This fixed axle carries a motor wheel on a firefighting robot's leg, 480 a year. Distances run outward from the leg arm's outer face. The arm, 19 mm thick, has a 16 mm hole with flats 13 mm apart, and a nut goes behind it. Steel washers, let flush into both its faces, take the axle's shoulder and the nut. Outside follow a 20 mm shaft seal at 1.5 to 5.5 mm, a 20 mm wheel bearing at 6.5 to 13.5 mm, a stator carrier with an 18 mm bore at 25 to 31, two 12 mm rotor bearings from 35 to 45, a gear carrier with a 10 mm square hole at 64.2 to 70.5, and a 10 mm bearing at 71.3 to 77.3 that must slide. Five cable cores enter from the inner end and leave sideways near 19 mm. The tyre, of 77.5 mm radius and centred at 40 mm, brings 500 N of load and 300 N sideways; the gear carrier brings 22 N m.

All the seats share one axis and step down from a collar, the wheel bearing's toward the arm and the others outward. That makes it a turned part, in 42CrMo4, nickel plated against water.

A 23.6 mm collar between 13.5 and 25 mm stops the wheel bearing on one side and the stator carrier on the other. The carrier's seat is knurled to hold torque. The rotor bearings get a tight seat and the outermost bearing a sliding one. The wheel bearing's 20 mm diameter runs on to the arm as the track of the seal's lip, and is plunge-ground there.

At the arm the bending moment is 500 × 40 + 300 × 77.5 = 43 N m. On the flatted, bored section, of 316 mm³, that is about 137 MPa. The root of the 12 mm journal sees much the same, plus 65 MPa of shear from the gear carrier's torque. The square carries 22 N m at under 112 MPa, taken as a 10 mm round.

An 8 mm bore brings the cores in and ends at 23.8 mm, before the slim part begins. A 10 mm cross hole through the thick collar lets them out. The inner end has an M14 × 1.5 thread, and its flats run on through it.

CAD program (build123d, mm):

```python
"""Axle."""

import math
from build123d import *

T6 = 6.35
T10 = 9.53
CENTRE = (1.5, 2.6)  # radius and depth of a 60 degree centre hole
AXLE_D = 16
AXLE_FLATS = 13
AXLE_SQUARE = 10
GEAR_AT = 54
GEAR_W = 10
BRAKE_AT = 31
CARRIER_AT = GEAR_AT + GEAR_W + 0.2
UP = (0, 0, 1)
AFT = (1, 0, 0)
FROM_BASE, FROM_TOP = (Align.CENTER, Align.CENTER, Align.MIN), (Align.CENTER, Align.CENTER, Align.MAX)


def at(origin, z=UP, x=None):
    """A place with its z along that way."""
    return Location(Plane(origin=origin, x_dir=x, z_dir=z))


def outline(corners, plane=Plane.XY):
    """A sketch through corners (u, v). A third figure rounds the corner or, if negative, chamfers it; (u, v, "arc", r) is reached on an arc."""
    path, rounds = [], []
    for k, (u, v, *more) in enumerate(corners):
        here = Vector(u, v)
        if len(more) == 1 and more[0] < 0:
            path += [(here - (Vector(n[:2]) - here).normalized() * more[0], None) for n in (corners[k - 1], corners[(k + 1) % len(corners)])]
        else:
            path.append((here, more[1] if len(more) == 2 else None))
            rounds += [(here, more[0])] if len(more) == 1 else []
    with BuildSketch() as sketch:
        with BuildLine():
            for (a, _), (b, arc) in zip(path[-1:] + path, path):
                RadiusArc(a, b, arc) if arc else Line(a, b)
        make_face()
        for here, radius in rounds:
            fillet(sketch.vertices().sort_by_distance(here)[0], radius)
    face = sketch.sketch.face()
    return plane * (face if face.normal_at().Z > 0 else -face)


def turn(profile):
    """Revolves a half section of (radius, z) about z."""
    revolve(outline(profile, Plane.XZ), Axis.Z)


def holes(d, places, depth=T10):
    """Holes that go in from each place, against its z."""
    with Locations(*places):
        Cylinder(d / 2, depth, align=FROM_TOP, mode=Mode.SUBTRACT)


def drilled(d, places, depth):
    """Blind holes that end in the drill's point."""
    holes(d, places, depth)
    with Locations(*(p * Pos(0, 0, -depth) * Rot(180, 0, 0) for p in places)):
        Cone(d / 2, 0, d / 2 / math.tan(math.radians(59)), align=FROM_BASE, mode=Mode.SUBTRACT)


def flats(across, start, end, count=4):
    """Flats along z, that far apart."""
    with Locations(*(Rot(0, 0, 90 + 360 * k / count) * Pos(across / 2 + 10, 0, start) for k in range(count))):
        Box(20, 60, end - start, align=FROM_BASE, mode=Mode.SUBTRACT)


AXLE_TIP, AXLE_THREAD, AXLE_PORT, SQUARE_END = -28, -16.5, 18.8, CARRIER_AT + T6 - 0.15
AXLE = [
    (4, AXLE_TIP, -0.5), (7, AXLE_TIP, -1), (7, AXLE_THREAD - 2.5), (6, AXLE_THREAD - 2.5), (6, AXLE_THREAD), (AXLE_D / 2 - 0.02, AXLE_THREAD, -1), (AXLE_D / 2 - 0.02, 0), (10, 0, -0.5),
    (10, 13.5), (11.8, 13.5), (11.8, 25), (9.02, 25), (9.02, BRAKE_AT, -0.5), (7.3, BRAKE_AT), (7.3, 35), (6.003, 35), (6.003, 45.5), (5.95, 46), (5.95, SQUARE_END),
    (4.99, SQUARE_END), (4.99, 77.3, -0.5), (CENTRE[0], 77.3), (0, 77.3 - CENTRE[1]), (0, 23.8), (4, 23.8),
]

with BuildPart() as axle:
    turn(AXLE)  # M14 x 1.5 at its inner end, a knurl for the stator, k5 for the rotor's bearings, f6 for the wheel's outer bearing, which floats
    flats(AXLE_FLATS - 0.04, AXLE_TIP, 0, 2)
    flats(AXLE_SQUARE + 0.03, CARRIER_AT, SQUARE_END)
    drilled(10, [at((12, 0, AXLE_PORT), AFT)], 12)  # the cores come out here

result = axle.part
```
